A two-finger robot gripper has a case in two halves, split at y = 0. Design the half at y above 0. Datum: tool axis z, tool face at z = 0; x is the way the fingers move.

- Coupling below, face at z = 11: M3 screws come up at x = ±26, y = 6.
- Servo 36 x 20 x 30 mm, from z = 11 to 41, its corners rounded 3 mm as seen along y. Its 6 mm spindle runs on up the tool axis to z = 61 and drives the nut. Its leads leave toward -x at z = 32, in a soft 5.4 mm sleeve to be pinched between the halves.
- Other half: M3 threads at x = ±24, z = 25 and 38.5.
- Four 4 mm axles at (±19, 52) and (±29, 50), ending at y = 12.5. Steel links, 8 mm wide and pressed onto the axles, which turn in the case, lie between y = 6.15 and 8.65, and swing outward from 7° to 34° off z. The inner links have arms of the same width and thickness, which reach in to x = ±4, where the nut moves them.
- Drive nut, 12 mm thick, 22 x 9 mm, centred between z = 49.5 and 54.7.

At the servo's peak an outer axle carries up to 390 N, shared with the other half. Drinks splash it. 1,500 a year.

The four axle holes must line up with those in the other half, so I mill the piece from a 6061-T6 block and clear anodise it against the splashes.

It is 12.5 mm thick and 53 mm high, 62 mm wide at the foot and 74 mm at the top, where the outer axles need metal round them.

Pockets of different depth do the rest. The links' rooms are 8.8 mm deep, 0.15 mm clear of the plates, and open at top and side for the swing. The 3.7 mm floor left there carries the axles: 195 N/(4 × 3.7 mm) = 13 MPa. The servo's pocket is 10.05 mm deep and 36.1 mm wide, which leaves 2.45 mm of skin. Between the links' rooms a 7 mm strip, milled 6.05 mm deep, guides the nut.

The leads' way is 2.5 mm deep, so two halves make 5 mm and pinch the 5.4 mm sleeve. Four counterbored holes take the joining screws, and two M3 threads, 9 mm deep, the coupling's.

The part in CadQuery (millimetres):

```python
"""Upper gripper case."""

import cadquery as cq

COUPLING_HEIGHT = 11
CASE_HALF, CASE_TOP, CASE_FOOT, CASE_WIDE = 12.5, 64, 31, 37
CASE_SCREWS = [(x, z) for x in (-24, 24) for z in (25, 38.5)]
CASE_FEET = [(x, y) for x in (-26, 26) for y in (-6, 6)]
SERVO = (36, 20, 30)
SERVO_TOP = COUPLING_HEIGHT + SERVO[2]
CRANK_PIVOT, LINK_PIVOT = (19, 52), (29, 50)
LINK_SHEET = 2.5
AXLE = 4
FINGER_THICKNESS, SIDE_PLAY = 12, 0.15
LINK_Y = FINGER_THICKNESS / 2 + SIDE_PLAY  # inner face of the link plates
LINK_ROOM = LINK_Y + LINK_SHEET + SIDE_PLAY


def clearance(screw):
    return {2.5: 2.9, 3: 3.4, 4: 4.5, 5: 5.5, 6: 6.6, 8: 9}[screw]


PLAN = "XZ"  # the fingers move in it; sketches on it are (x, z)
CASE_TAP, CASE_HEAD = 9, 3.2
LEAD_WAY = (32, 5, 2.5)  # place, width and depth of the way of the servo's leads
SERVO_PLAY = 0.1


def case_blank():
    side = [(CASE_FOOT, COUPLING_HEIGHT), (CASE_FOOT, 28), (CASE_WIDE, 42), (CASE_WIDE, CASE_TOP)]
    return (
        cq.Workplane(PLAN)
        .polyline(side + [(-x, z) for x, z in side[::-1]])
        .close()
        .extrude(-CASE_HALF)
        .edges("|Y and (not <Z)")
        .fillet(9)
    )


def room(x, z, width, height, depth):
    """Rounded pocket around (x, z), milled from the parting plane."""
    return (
        cq.Workplane(PLAN, origin=(x, 0, z))
        .rect(width, height)
        .extrude(-depth)
        .edges("|Y")
        .fillet(2.5)
    )


def case_rooms():
    """What is milled out of each half: the room of the links, the servo's pocket with the way of its leads, and the nut's track."""
    links = [room(x, SERVO_TOP + 18, 47, 30, LINK_ROOM) for x in (-27, 27)]
    servo = room(0, SERVO_TOP + SERVO_PLAY - 20, SERVO[0] + SERVO_PLAY, 40, (SERVO[1] + SERVO_PLAY) / 2)
    track = room(0, CASE_TOP - 2 - 30 / 2, 14, 30, FINGER_THICKNESS / 2 + 0.05)
    lead = (
        cq.Workplane(PLAN, origin=(-CASE_WIDE / 2, 0, LEAD_WAY[0]))
        .rect(CASE_WIDE, LEAD_WAY[1])
        .extrude(-LEAD_WAY[2])
    )
    return links + [servo, track, lead]


case = case_blank()
for pocket in case_rooms():
    case = case.cut(pocket)

pivots = (
    cq.Workplane(PLAN)
    .pushPoints([(side * x, z) for x, z in (CRANK_PIVOT, LINK_PIVOT) for side in (1, -1)])
    .circle(AXLE / 2)
    .extrude(-CASE_HALF)
)
feet = (
    cq.Workplane("XY", origin=(0, 0, COUPLING_HEIGHT))
    .pushPoints([(x, y) for x, y in CASE_FEET if y > 0])
    .circle(1.5)
    .extrude(CASE_TAP)
)

result = (
    case.cut(pivots)
    .copyWorkplane(cq.Workplane("ZX", origin=(0, CASE_HALF, 0)))
    .pushPoints([(z, x) for x, z in CASE_SCREWS])
    .cboreHole(clearance(3), 6, CASE_HEAD)
    .cut(feet)
)
```
